- Joins a telescope mount's drive to its latitude pivot. Datum: pivot axis, with the polar axis running forward from it.
- Sits between cheeks 30 mm apart, with a 1 mm washer each side. Pivots on 7.95 mm shanks. The cheeks are rounded to 20 mm about the pivot, and the drive's flat 74 mm end must swing past them.
- The drive has two M6 threads, 17 mm above and below the polar axis. M6 x 20 screws come from behind.
- A barrel nut lies across, 34 mm below the pivot: 11.95 mm thick for 21.8 mm, then 9.95 mm for 5.8 mm.
- An M8 screw runs through the nut, rising backwards at 26° to 65° to the polar axis as the block swings. It pushes or pulls with up to 830 N.
- A 6 mm dowel crosses the block 15 mm in front of the pivot.
- Sideways tipping on the drive: 12 N m. Outdoors, 400 a year.

Everything hangs on the pivot bore, so the block is one piece of 6061, milled from plate, reamed and anodised. It is 28 mm wide to fill the space between the washers.

The front face stands 20.5 mm from the pivot, so the drive clears the cheeks by 0.5 mm. It is 50 mm high. Sideways tipping of 12 N m over the 14 mm half width pulls each M6 screw with about 430 N. Both heads sit in 12 mm counterbores, and the upper one is cut open to the top.

A lug rounded to 8 mm holds the nut in a stepped bore. A 10 mm slot gives the screw 1 mm each side, and its floor follows the screw's two end angles. That still leaves 5.5 mm of metal below the pivot bore.

The lug's wall is thinnest round the 12 mm bore, at 2 mm. Half of 830 N on 2 x 2 x 9 mm² is about 12 N/mm².

The model, in OpenSCAD:

```openscad
// Tilt block. Drawn as seen from the side, about its pivot, with the RA axis along -x.

$fn = 96;
eps = 0.01;

LATITUDE = 41;
LATITUDES = [10, 90];
PIVOT_X = 25.5;
PIVOT_Z = 70;
CLEAR = 6.6;  // M6
COUNTERBORE = 12;
CHEEK_Y = 15;
CHEEK_R = 20;
CHEEK_EDGE = 0.8;
PIVOT_D = 8;
FRICTION_T = 1;
STOP_R = 15;
STOP_D = 6;
BLOCK_W = 2 * (CHEEK_Y - FRICTION_T);
BLOCK_FACE = 20.5;
BLOCK_H = 50;
BLOCK_SHOULDER = 13;
BLOCK_BLEND = 4.5;
BLOCK_SCREW_Z = 17;
BLOCK_GRIP = 10;
BLOCK_SLOT = 10;
LUG_ARM = 34;
LUG_R = 8;
NUT_D = 10;
NUT_BODY_D = 12;
NUT_STEP = 8;  // behind its near end the nut is thicker, to leave metal beside the thread
NUT_SEAT = BLOCK_W / 2 + NUT_STEP + 0.2;
SWIVEL_X = 46;

function polar(r, angle) = r * [cos(angle), sin(angle)];

SWIVEL_Z = PIVOT_Z - LUG_ARM * cos(LATITUDE);

function nut_from_swivel(latitude) =
    [PIVOT_X - SWIVEL_X, PIVOT_Z - SWIVEL_Z] + polar(LUG_ARM, 270 - latitude);

// The angle at which the line from the point touches the circle of radius r about the pivot.
function tangent(point, r, side) =
    atan2(point.y, point.x) + side * acos(r / norm(point));

// The floor of the tilt block's slot: it clears the latitude screw at both ends of its swing.
function block_slot() =
    let (
        slopes = [
            for (latitude = LATITUDES)
                let (nut = nut_from_swivel(latitude))
                180 + latitude + atan2(nut.y, nut.x)
        ],
        corner = polar(BLOCK_SLOT / 2 / cos((slopes[1] - slopes[0]) / 2),
                       (slopes[0] + slopes[1]) / 2 + 90) - [0, LUG_ARM]
    )
    [corner - polar(2 * LUG_R, slopes[0]), corner, corner + polar(60, slopes[1])];

function arc(centre, r, start, end) =
    let (steps = ceil(abs(end - start) * $fn / 360))
    [for (i = [0 : steps]) centre + polar(r, start + (end - start) * i / steps)];

top = BLOCK_H / 2;
flank = -asin((CHEEK_R - LUG_R) / LUG_ARM);
shoulder = tangent([-BLOCK_SHOULDER, top], CHEEK_R, -1);

// The side view, drawn in by inset all round except at the face on -x.
function outline(inset) = concat(
    arc([-LUG_R - BLOCK_BLEND, -top - BLOCK_BLEND], BLOCK_BLEND + inset, 0, 90),
    [[-BLOCK_FACE, -top + inset], [-BLOCK_FACE, top - inset]],
    arc([-BLOCK_SHOULDER - BLOCK_BLEND * tan((90 - shoulder) / 2), top - BLOCK_BLEND],
        BLOCK_BLEND - inset, 90, shoulder),
    arc([0, 0], CHEEK_R - inset, shoulder, flank),
    arc([0, -LUG_ARM], LUG_R - inset, flank, -180)
);

module body() {
    // [inset, z] of each ring of points, from the bottom up
    rings = [
        [CHEEK_EDGE, -BLOCK_W / 2],
        [0, -BLOCK_W / 2 + CHEEK_EDGE],
        [0, BLOCK_W / 2 - CHEEK_EDGE],
        [CHEEK_EDGE, BLOCK_W / 2]
    ];
    n = len(outline(0));
    last = len(rings) - 1;

    polyhedron(
        points = [for (ring = rings) for (p = outline(ring[0])) [p.x, p.y, ring[1]]],
        faces = concat(
            [[for (i = [n - 1 : -1 : 0]) i]],
            [[for (i = [0 : n - 1]) last * n + i]],
            [
                for (k = [0 : last - 1], i = [0 : n - 1])
                    let (a = k * n, b = a + n, j = (i + 1) % n)
                    each [[a + i, a + j, b + j], [a + i, b + j, b + i]]
            ]
        ),
        convexity = 4
    );
}

module slot() {
    slot_floor = block_slot();
    linear_extrude(BLOCK_SLOT, center = true)
        polygon([
            slot_floor[2], slot_floor[1], slot_floor[0],
            [slot_floor[0].x, -2 * LUG_ARM],
            [slot_floor[2].x, -2 * LUG_ARM]
        ]);
}

difference() {
    body();
    slot();

    cylinder(d = PIVOT_D, h = BLOCK_W + 2 * eps, center = true);
    translate([-STOP_R, 0, 0])
        cylinder(d = STOP_D, h = BLOCK_W + 2 * eps, center = true);
    translate([0, -LUG_ARM, 0])
        cylinder(d = NUT_D, h = BLOCK_W + 2 * eps, center = true);
    translate([0, -LUG_ARM, -BLOCK_W / 2 - eps])
        cylinder(d = NUT_BODY_D, h = NUT_SEAT + eps);

    for (y = [-BLOCK_SCREW_Z, BLOCK_SCREW_Z]) {
        translate([-BLOCK_FACE - eps, y, 0])
            rotate([0, 90, 0])
                cylinder(d = CLEAR, h = BLOCK_GRIP + 2 * eps);
        translate([BLOCK_GRIP - BLOCK_FACE, y, 0])
            rotate([0, 90, 0])
                cylinder(d = COUNTERBORE, h = 2 * CHEEK_R);
    }

    // the upper counterbore is open to the top
    translate([BLOCK_GRIP - BLOCK_FACE, BLOCK_SCREW_Z, -COUNTERBORE / 2])
        cube([2 * CHEEK_R, CHEEK_R, COUNTERBORE]);
}
```
